When a drive tray is unlatched, its lever should swing out by itself, to show that it is free and to offer a grip. The spring for this sits round a post of 5.05 mm on the lever, in a room 7.2 across and 4 deep, and turns with it through 82 degrees. One end bears on a fixed face 3.2 behind the post's axis, parallel to the shut lever's arm; the other on a rib of the lever, 3.2 ahead of the axis and turned 15 degrees forwards from the arm. Both have room for 10 mm. It should give at least 3 Nmm with the lever open and at most 20 Nmm shut, for 300 cycles in room air, and 100,000 are needed a year.

A torsion spring fits round the post and acts on both faces directly. It is wound from stainless spring steel 301 wire, 0.55 thick, with about five and a half turns when the lever is shut.

The coil is 5.9 in mean diameter, which leaves 0.15 round the post with the lever shut. At a pitch of 0.58 it is 3.7 high, within the 4 mm room. Two straight legs, 10 long, leave the coil at a tangent and lie on the fixed face and the rib.

The rate is Ed⁴/(64Dn), about 8 Nmm per radian with the legs counted in. Wound 30 degrees at the open end, it gives 4 Nmm there and 16 Nmm when shut, 112 degrees from free. The wire then bends with 32M/πd³, about 960 MPa, or some 1,030 MPa at the inside of the coil, which hard spring wire bears for this many cycles.

The model shows the spring in place with the lever shut. It must be made to its free form, 112 degrees back from there: 5.15 turns, 6.26 in mean diameter, with the legs 127 degrees apart instead of 15. Made as drawn, it would not push the lever at all.

The model, in FreeCAD:

```python
"""Lever spring in place with the lever shut, wound 112 degrees from its free form."""

import math

import FreeCAD as App
import Part
from FreeCAD import Vector

COIL_R, COIL_WIRE, COIL_PITCH, COIL_TURNS, LEG, LEG_ANGLE = 2.95, 0.55, 0.58, 5, 10, 105
COIL_ANGLE = 360 * COIL_TURNS + 270 - LEG_ANGLE

coil = Part.makeHelix(
    COIL_PITCH, COIL_PITCH * COIL_ANGLE / 360, COIL_R, 0, True
).Edges[0]
start, end = coil.valueAt(coil.FirstParameter), coil.valueAt(coil.LastParameter)
leg_direction = Vector(
    math.cos(math.radians(LEG_ANGLE)), math.sin(math.radians(LEG_ANGLE)), 0
)
path = Part.Wire(
    [
        Part.LineSegment(Vector(COIL_R, LEG, 0), start).toShape(),
        coil,
        Part.LineSegment(end, end + leg_direction * LEG).toShape(),
    ]
)

profile = Part.Wire(Part.makeCircle(COIL_WIRE / 2))
profile.Placement = App.Placement(
    Vector(COIL_R, LEG, 0), App.Rotation(Vector(1, 0, 0), 90)
)
spring = path.makePipeShell([profile], True, False)

result = spring
Part.show(result)
```
